- Keeps a flat rubber track centred on the pneumatic tyres that drive it by friction.
- 36 sit on each of two tracks, 77 mm apart: 2,880 a year.
- Fixed to the inside of a belt 130 mm wide and 6 mm thick by four 5 mm blind rivets, at 15 and 45 mm either side of the belt's middle.
- The tyres are 100 mm wide and run at 175 mm radius on a rim of 101 mm radius. Their flanks are widest 20 to 45 mm in from the belt.
- It passes round the end wheels with the belt, through mud and grit.
- In a hard turn a wheel is pushed sideways by about 200 N. The tyre's grip on the belt holds most of this; the guide stops the rest.

At 2,880 a year the guide should be one quick piece: a strip of 3 mm 5052-H32, laser-cut and bent twice into a U. This alloy takes the 3 mm inside bends without cracking.

The U is 116 mm wide outside and 110 inside, which leaves 5 mm on each side of the 100 mm tyre. The fingers are 76 mm long, measured from the belt, so they cover the whole flank down to the rim. Their ends are rounded by 4 mm, to spare the tyre as they run in.

The strip is only 18 mm wide along the track, so it barely stiffens the belt round the end wheels. Four 5.2 mm holes match the rivets.

The narrow finger and the strip that holds it are the weak spot. The strip gives first, at the outer rivet hole, where 12.8 mm of its width is left. With one finger alone pushed 40 mm from the belt, it starts to bend there at about 190 MPa × 19 mm³ / 40 mm = 90 N. The guide relies on the tyre's grip to carry most of the side force.

The model, in FreeCAD:

```python
"""Track guide. A strip across the belt's inside, with a finger each side of the tyres."""

import FreeCAD as App
import Part
from FreeCAD import Vector

RIVET_PITCH = 30
RIVET_D = 5
RIVET_XS = [RIVET_PITCH * (k - 1.5) for k in range(4)]
GUIDE_W, GUIDE_SPAN, GUIDE_LEG, GUIDE_T = 18, 116, 76, 3  # 5 of side play on the tyres


def block(span, top, r):
    """A block from the finger tips up to top, with its two upper edges along y rounded."""
    box = Part.makeBox(span, GUIDE_W, GUIDE_LEG + top, Vector(-span / 2, -GUIDE_W / 2, -GUIDE_LEG))
    edges = [e for e in box.Edges
             if abs(e.CenterOfMass.z - top) < 0.01 and abs(e.CenterOfMass.y) < 0.01]
    return box.makeFillet(r, edges)


# bends of inner radius GUIDE_T
guide = block(GUIDE_SPAN, 0, 2 * GUIDE_T).cut(block(GUIDE_SPAN - 2 * GUIDE_T, -GUIDE_T, GUIDE_T))

# round the finger tips
tips = [e for e in guide.Edges
        if abs(e.CenterOfMass.z + GUIDE_LEG) < 0.01
        and abs(abs(e.CenterOfMass.y) - GUIDE_W / 2) < 0.01]
guide = guide.makeFillet(4, tips)

# rivet holes
holes = [Part.makeCylinder((RIVET_D + 0.2) / 2, GUIDE_T + 2, Vector(x, 0, -GUIDE_T - 1)) for x in RIVET_XS]
guide = guide.cut(holes)

result = guide
Part.show(result)
```
